Two cast end fittings, with pivots 1,250 mm apart, have to be joined into one levelling rod for a robot arm. Counted from its own pivot, each fitting has a shoulder 50 mm square at 330 mm and beyond it a spigot 90 long and 41.8 by 39 mm, with two cross holes of 10.2 mm through the 41.8 mm at 355 and 395. The rod takes 10 kN in push and pull, rides on the moving arm, where weight counts, and is built 300 times a year.

Stock square tube in 6063-T6, 50 mm with a 4 mm wall, at its nominal size slides over the 41.8 mm spigots with 0.2 mm to spare and lies flush with the shoulders' sides. It only needs sawing and drilling.

The nominal size can't be relied on, since extruded tube varies by several tenths. With 0.3 mm less width and 0.2 mm more in each wall, the inside measures 49.7 − 2 × 4.2 = 41.3 mm, and the tube would be 0.5 mm too tight to go over 41.8 mm. So the inside of each batch of tube is measured before the fittings are finished, and their designer is asked to have the spigots' 41.8 mm milled instead to 0.2 mm less than the narrowest tube, which is 41.1 mm in this case. The tube stays as it is bought.

Sawn to 588 mm, it leaves 1 mm at each shoulder, so that the drilled holes set the rod's length and the saw cut doesn't. They are drilled in a jig for that reason.

Push is the case to check. Taken as this tube over the full 1,250 mm, the rod buckles at about 110 kN, eleven times the load. Beside a pair of holes the tube sees about 16 MPa. If each bolt takes half the load, it presses on two walls with 5,000 / (2 × 4 × 10) = 62 MPa.

The part in CadQuery (millimetres):

```python
"""Rod tube."""

import cadquery as cq

FOREARM_L = 1250
ROD_W = 50
ROD_WALL = 4  # nominal: the fittings' spigots have to be milled to suit the measured inside of each batch
ROD_R = 5
ROD_SHANK_L = 330
ROD_BOLTS = (355, 395)

ROD_TUBE_FROM = ROD_SHANK_L + 1
ROD_TUBE_L = FOREARM_L - 2 * ROD_TUBE_FROM

bore = (
    cq.Workplane("YZ", origin=(ROD_TUBE_FROM, 0, 0))
    .rect(ROD_W - 2 * ROD_WALL, ROD_W - 2 * ROD_WALL)
    .extrude(ROD_TUBE_L)
    .edges("|X")
    .fillet(ROD_R - ROD_WALL)
)

bolt_holes = (
    cq.Workplane("XZ")
    .pushPoints([(x, 0) for bolt in ROD_BOLTS for x in (bolt, FOREARM_L - bolt)])
    .circle(10.2 / 2)
    .extrude(ROD_W / 2 + 2, both=True)
)

rod = (
    cq.Workplane("YZ", origin=(ROD_TUBE_FROM, 0, 0))
    .rect(ROD_W, ROD_W)
    .extrude(ROD_TUBE_L)
    .edges("|X")
    .fillet(ROD_R)
    .cut(bore)
    .cut(bolt_holes)
)

result = rod
```
